A bench vise is tightened by a rod that slides through a 9.4 mm cross hole in the 21 mm head of its screw. A 150 N hand at either end must reach 100 mm from the screw's axis to give 15 N m, yet the rod, when centred, has to turn clear of a bench 75 mm below that axis. It must not fall out: one end needs its own stop, and the other takes a separate knob, 10 mm long, with a 5.1 mm bore that opens at 90 degrees to 6.2 mm at its outer face. The yearly need is 20,000, for hands that are often oily.

A sliding rod gives a long lever without a long handle. With 106 mm between its ends, it slides 42.5 mm off centre, which puts the middle of either knob 100 mm from the axis. Centred, it reaches only 63 mm and clears the bench by 12 mm.

The rod is 9 mm boron steel wire, 23MnB4. At the surface of the screw's head the hand bends it with 150 N x 89.5 mm = 13.4 N m, or 188 MPa.

One knob, 13 mm across and 9 mm long, is cold headed from the rod itself. It takes just under two diameters of wire, which suits heading, and a 4 mm radius makes it kind to the palm.

The other end is a 5 mm spigot. It is riveted into the loose knob's countersink once the rod is through the screw. The rod is chrome plated but the spigot is left bare, so no plating cracks when it is spread.

CAD program (CadQuery, mm):

```python
"""Handle. The cap is headed from the wire; the ball is riveted on once the rod is through the screw."""

import cadquery as cq

UNDER_EDGE = 0.5
HANDLE_D, HANDLE_L, HANDLE_SPIGOT = 9, 106, 5
BALL_L = 10
CAP_D, CAP_L, CAP_EDGE = 13, 9, 4
RIVET_SINK = 0.6


def turned(profile):
    """A solid of revolution about z, from (radius, z) points."""
    return cq.Workplane("XZ").polyline(profile).close().revolve(360, (0, 0, 0), (0, 1, 0))


def cap(d, length, radius):
    """A cold-headed end on z = 0."""
    return (
        cq.Workplane("XY")
        .circle(d / 2)
        .extrude(length)
        .faces(">Z").edges().fillet(radius)
        .faces("<Z").edges().fillet(UNDER_EDGE)
    )


def rivet(d, length):
    """A spigot that hangs from z = 0, its end spread into a countersink."""
    return turned([(0, 0), (d / 2, 0), (d / 2, RIVET_SINK - length), (d / 2 + RIVET_SINK, -length), (0, -length)])


result = (
    cq.Workplane("XY")
    .circle(HANDLE_D / 2)
    .extrude(HANDLE_L / 2, both=True)
    .union(cap(CAP_D, CAP_L, CAP_EDGE).translate((0, 0, HANDLE_L / 2)))
    .union(rivet(HANDLE_SPIGOT, BALL_L).translate((0, 0, -HANDLE_L / 2)))
)
```
